- Carries an exoskeleton strut's load from beside the boot into the ground.
- Datum: the point under the ankle ball; y runs inward under the foot, x along it.
- On top stands the ankle post, with two M5 threads, 8 mm deep, at x ±14, y −8, open downward.
- Also on top lies a stirrup of 1.5 mm sheet, 62 mm long in x, reaching inward to y 119. Its floor has 4.5 mm holes at x 0, y 30 and y 106, for M4 × 6 screws from above.
- A flat rubber tread is bonded underneath, so nothing may stand out there.
- The strut brings 300 N each step, 700 N at proof. Its force meets the ground about 6 mm outward of the datum.
- A stone may lie under the middle of the foot, at y 68, with the strut's 300 N still at y 0.
- Mud and water; swung with every step, so grams count.
- Make 200 a year.

The stone decides this part. It makes the plate a lever with 300 × 0.068 = 20 N m at the middle of the foot. I laser-cut it from 5 mm 7075 plate.

It is 62 mm wide like the stirrup and 137 mm long, from 18 mm outward of the ball to the stirrup's inner wall. The strut's force, 6 mm out, therefore lands well inside the edge and doesn't tip the foot.

Two slots of 14 × 92 mm save about 35 g from a part that is swung at every step. They leave 34 mm of width, or 142 mm³, so the stone causes about 144 MPa. That suits 7075; a soft bending sheet such as 5052, which yields at about 190 MPa, would have little in hand.

Two M5 holes are countersunk from below, so their heads lie flush and the tread covers them. Two M4 threads on the centreline take the stirrup's screws, which reach 4.5 mm into the 5 mm. Corners have a 4 mm radius, and the plate is anodised.

The model, in CadQuery:

```python
"""Sole plate."""

import cadquery as cq

SIDES = (-1, 1)
CLEAR = {3: 3.4, 4: 4.5, 5: 5.5, 6: 6.6}
SINK = {3: 6.72, 5: 11.2, 6: 13.44}  # heads of ISO 10642
POST_W = 32
SOLE_SCREWS = [(-14, -8), (14, -8)]
TREAD_L = 62
SOLE_T = 5
SOLE_OUT = 18
SOLE_WINDOW, FLOOR_SCREWS = (14.5, 66, 14, 92), (30, 106)  # place and size of each of two; inward from the ankle
STIRRUP_T = 1.5
STIRRUP_W = 100
FOOT_Y = POST_W / 2 + STIRRUP_T + STIRRUP_W / 2


def tread_outline():
    """From under the ankle."""
    length = SOLE_OUT + FOOT_Y + STIRRUP_W / 2 + STIRRUP_T
    return (
        cq.Sketch()
        .push([(0, length / 2 - SOLE_OUT)])
        .rect(TREAD_L, length)
        .reset()
        .vertices()
        .fillet(4)
    )


x, y, wide, long = SOLE_WINDOW

sole = (
    cq.Workplane("XY")
    .placeSketch(tread_outline())
    .extrude(SOLE_T)
    # windows
    .faces(">Z").workplane(origin=(0, 0, 0))
    .pushPoints([(s * x, y) for s in SIDES])
    .slot2D(long, wide, 90)
    .cutThruAll()
    # floor screws
    .faces(">Z").workplane(origin=(0, 0, 0))
    .pushPoints([(0, y) for y in FLOOR_SCREWS])
    .hole(4)
    # sole screws, sunk from below, where y runs the other way
    .faces("<Z").workplane(origin=(0, 0, 0))
    .pushPoints([(x, -y) for x, y in SOLE_SCREWS])
    .cskHole(CLEAR[5], SINK[5], 90)
)

result = sole
```
